In a cleaning robot's brush gearbox, this gear passes the drive on to a rubber beater and reverses its sense. It turns on a fixed nylon stud of 4.4 mm. Heights are from the gearbox's back plate: the stud's shoulder is at 5.6 and its end at 11.3. A nylon pinion with 12 teeth, module 0.8, profile shift +0.35, drives it from 14.4 mm away at 1,990 rpm. It drives an acetal gear of 16 teeth, shift +0.35, 16 mm away. A 3 mm post on the cover, 7.5 mm from the stud's axis, stops it at height 11.55, and another wheel sweeps over it from 11.7. If the beater jams, the teeth carry 22 N. One gearbox per robot makes 60,000 a year.

The two centre distances settle the tooth count: 14.4 × 2 / 0.8 − 12 = 24, which also fits the 16 mm to the beater's gear. A profile shift of −0.35 matches its partners. As an idler it turns at 995 rpm and leaves the beater's ratio alone.

The teeth are 5.5 mm wide, from 5.8 to 11.3, nearly all that the neighbours allow. At 22 N they see about 22 / (5.5 × 0.8 × 0.3) = 17 MPa, bent both ways in each turn. Moulded acetal bears that and slides well on the nylon stud and pinion. Against the acetal gear it meets its own kind, which wears faster, so that mesh needs grease.

The bore is 4.65 mm, for 0.25 mm of play. The outer face is cored out between a 7.8 mm hub and the rim, down to a 2 mm web, so walls stay even and the teeth shrink true. The rim is 1.6 mm thick under the teeth, and the cover's post bears on it.

CAD program (build123d, mm):

```python
"""Idler gear."""

import math
from collections import namedtuple
from build123d import *

Gear = namedtuple("Gear", "module teeth shift")


def polar(radius, angle, centre=(0, 0)):
    return centre[0] + radius * math.cos(math.radians(angle)), centre[1] + radius * math.sin(math.radians(angle))


WALL = 2
DRAFT = 1
RUN = 0.25
IDLER_WHEEL = Gear(0.8, 24, -0.35)
INNER_MESH = (5.8, 11.3)
IDLER_STUB = 4.4


def discs(d, *centres):
    with BuildSketch() as sketch:
        with Locations(*(centres or [(0, 0)])):
            Circle(d / 2)
    return sketch.sketch


def teeth(gear, backlash=0.07):
    """An involute gear of 20 degrees, with a tooth on +x."""
    pressure, pitch = math.radians(20), gear.module * gear.teeth / 2
    base, tip, root = pitch * math.cos(pressure), pitch + gear.module * (1 + gear.shift), pitch - gear.module * (1.25 - gear.shift)
    involute = lambda angle: math.tan(angle) - angle
    thickness = gear.module * (math.pi / 2 + 2 * gear.shift * math.tan(pressure)) - backlash
    half = lambda r: math.degrees(thickness / (2 * pitch) + involute(pressure) - involute(math.acos(min(1, base / r))))
    foot, step, edges = max(base, root + 0.2 * gear.module), 360 / gear.teeth, []
    for k in range(gear.teeth):
        rise, fall = ([polar(r, k * step + way * half(r)) for r in (root, foot, (foot + tip) / 2, tip)] for way in (-1, 1))
        edges += [Edge.make_line(*rise[:2]), Edge.make_three_point_arc(*rise[1:]), Edge.make_line(rise[3], fall[3]), Edge.make_three_point_arc(*fall[:0:-1]),
                  Edge.make_line(fall[1], fall[0]), Edge.make_line(fall[0], polar(root, (k + 1) * step - half(root)))]
    return Sketch([Face(Wire(edges))])


def drafted(sketch, z0, z1, angle=DRAFT):
    """A sketch raised from z0 to z1; it narrows on the way by the draft angle."""
    way = 1 if z1 > z0 else -1
    bodies = []
    for face in sketch.faces():
        with BuildPart() as body:
            extrude(Pos(0, 0, z0) * face, abs(z1 - z0), dir=(0, 0, way))
            if angle:
                draft([f for f in body.faces() if abs(f.normal_at().Z) < 0.5], Plane((0, 0, z0), z_dir=(0, 0, way)), angle)
        bodies.append(body.solid())
    return Part(bodies)


def pad(sketch, z0, z1, angle=DRAFT):
    add(drafted(sketch, z0, z1, angle))


def pocket(sketch, z0, z1, angle=DRAFT):
    add(drafted(sketch, z0, z1, angle), mode=Mode.SUBTRACT)


def holes(d, centres, z0, z1):
    pocket(discs(d, *centres), z0, z1, 0)


def web(gear, hub, z0, z1):
    """Cores a gear's face out from z0 to z1, between hub and rim."""
    rim = gear.module * (gear.teeth + 2 * gear.shift - 2.5) - 3.2
    pocket(discs(rim) - discs(hub), z0, z1, 2)


with BuildPart() as gear:
    pad(teeth(IDLER_WHEEL), *INNER_MESH, 0)
    web(IDLER_WHEEL, 7.8, INNER_MESH[1], INNER_MESH[0] + WALL)
    holes(IDLER_STUB + RUN, [(0, 0)], 0, 20)

result = gear.part
```
